At the left rear corner of a carrier's deck there is an opening between two steel rails, 325 long and 125 wide. This part closes it as fixed deck, with its top 1 mm below the rails' tops. While the frame lies in the welding jig, the part also sets the 125 mm between the two long rails. The end rails stand where the jig puts them, and may stray a little. People step here, with 1 kN on a sole about 100 mm square. The deck is outdoors all year, and 100 are needed a year.

The sole's load spans the short way, 125 mm. A strip 100 wide sees 1000 x (125/4 - 100/8) = 18.8 N m. In 3 mm plate that is 18,800 / 150 = 125 MPa, well inside S235; 2 mm plate would reach 281 MPa and yield.

The part is a plain rectangle, laser-cut. Its width is the full 125, because it is the spacer between the long rails. Its length is 323, which leaves 2 mm of end play, so that a stray end rail doesn't stop it from dropping in. It is welded to the long rails, which carry the load. It has no holes.

The part in CadQuery (millimetres):

```python
"""Rear panel."""

import cadquery as cq

DECK_W = 810
TUBE_W = 40
TUBE_H = 80
BAY_Y = DECK_W / 2 - TUBE_W
DECK_BEAM_X, INNER_RAIL_Y = (405, 1000), 220
REAR_BAY_L = DECK_BEAM_X[0] - TUBE_H / 2 - TUBE_W
PANEL_T = 3
PANEL_W = BAY_Y - INNER_RAIL_Y - TUBE_W / 2
FIT_UP = 2

panel = cq.Workplane("XY").box(
    REAR_BAY_L - FIT_UP, PANEL_W, PANEL_T, centered=(True, True, False)
)

result = panel
```
